- Joins two drive links to the sliding carriage of a hand-worked press for potatoes.
- Datum: the carriage's flat pad, 50 high × 22 wide, and its centre.
- The pad has M6 threads 17 above and below centre, for pan head screws with heads 12 across.
- Link pin: a horizontal 8 mm shoulder, 18 from the pad.
- The links run on either side, with inner faces 17 apart and round ends of radius 9. They swing from 12° above level to 10° below.
- Loads from the links, taken square to the pad: 1,270 N of push, 1,740 N of pull (with the links at 10° below level).
- Surroundings: splashing water, starch, salt.
- Quantity: 20,000 a year.

The pull of 1,740 N sizes this part. With the links 10° below level, one screw takes 870 + 300 × 18 / 34 = 1,030 N and bends the base beside the lug: 1,030 × 7.5 / (22 × 7² / 6) = 43 MPa with a base 7 thick, comfortable for grey iron.

The base follows the pad, 50 × 22 with round ends. In its middle stands a lug 16.5 wide, so each link has 0.25 of side play, and still 0.15 to 0.19 once the cheeks are coated. The lug's end has a radius of 9 like the links, and its bore is 8.2. Across the bore the pull gives 1,740 / (9.8 × 16.5) = 11 MPa.

Screw heads fit between the links and clear the lug by 1.6. The link ends stay 2 above the base.

It is sand cast with 2° of draft toward the lug's end. The base and the lug's cheeks are milled and the holes drilled, then it is powder coated with the pin bore plugged: a coat of 0.06 to 0.1 on the bore's wall would take 0.12 to 0.2 of the 0.2 play on the shoulder. Food-grade grease keeps the bare bore from rusting.

CAD program (CadQuery, mm):

```python
"""Link mount. The carriage's pad lies on z = 0 with its centre at the origin; y is up in use, z points away from the pad."""

import math

import cadquery as cq

SAND_DRAFT = 2
M6_CLEAR = 6.6
M8_PIN = 8.2
PIN_WASHER = (8, 15, 2)  # ISO 8738
MOUNT_BASE, MOUNT_T, MOUNT_EYE, MOUNT_R, MOUNT_SCREW = (50, 22), 7, 18, 9, 17
MOUNT_AT = [(0, -MOUNT_SCREW), (0, MOUNT_SCREW)]
LINK_T = 3
SIDE_PLAY = 0.25
SHOULDER_L = 25
LINK_X = (SHOULDER_L - PIN_WASHER[2]) / 2 - LINK_T  # a washer covers the relief under the head, so both links bear in full
EYE_W = 2 * (LINK_X - SIDE_PLAY)


def mount_lug():
    """The link mount's lug seen along its bolt."""
    draft = math.radians(SAND_DRAFT)
    side = MOUNT_EYE - MOUNT_T / 2
    nose_x = MOUNT_R * math.cos(draft)
    nose_y = MOUNT_EYE + MOUNT_R * math.sin(draft)
    foot_x = nose_x + side * math.sin(draft)
    foot_y = nose_y - side * math.cos(draft)
    return (
        cq.Workplane("YZ")
        .moveTo(nose_x, nose_y)
        .threePointArc((0, MOUNT_EYE + MOUNT_R), (-nose_x, nose_y))
        .lineTo(-foot_x, foot_y)
        .lineTo(foot_x, foot_y)
        .close()
    )


lug = mount_lug().extrude(EYE_W / 2, both=True)
screws = cq.Workplane("XY").pushPoints(MOUNT_AT).circle(M6_CLEAR / 2).extrude(MOUNT_T)
pin = cq.Workplane("YZ").center(0, MOUNT_EYE).circle(M8_PIN / 2).extrude(EYE_W, both=True)

result = (
    cq.Workplane("XY")
    .slot2D(*MOUNT_BASE, angle=90)
    .extrude(MOUNT_T, taper=SAND_DRAFT)
    .union(lug)
    .cut(screws)
    .cut(pin)
)
```
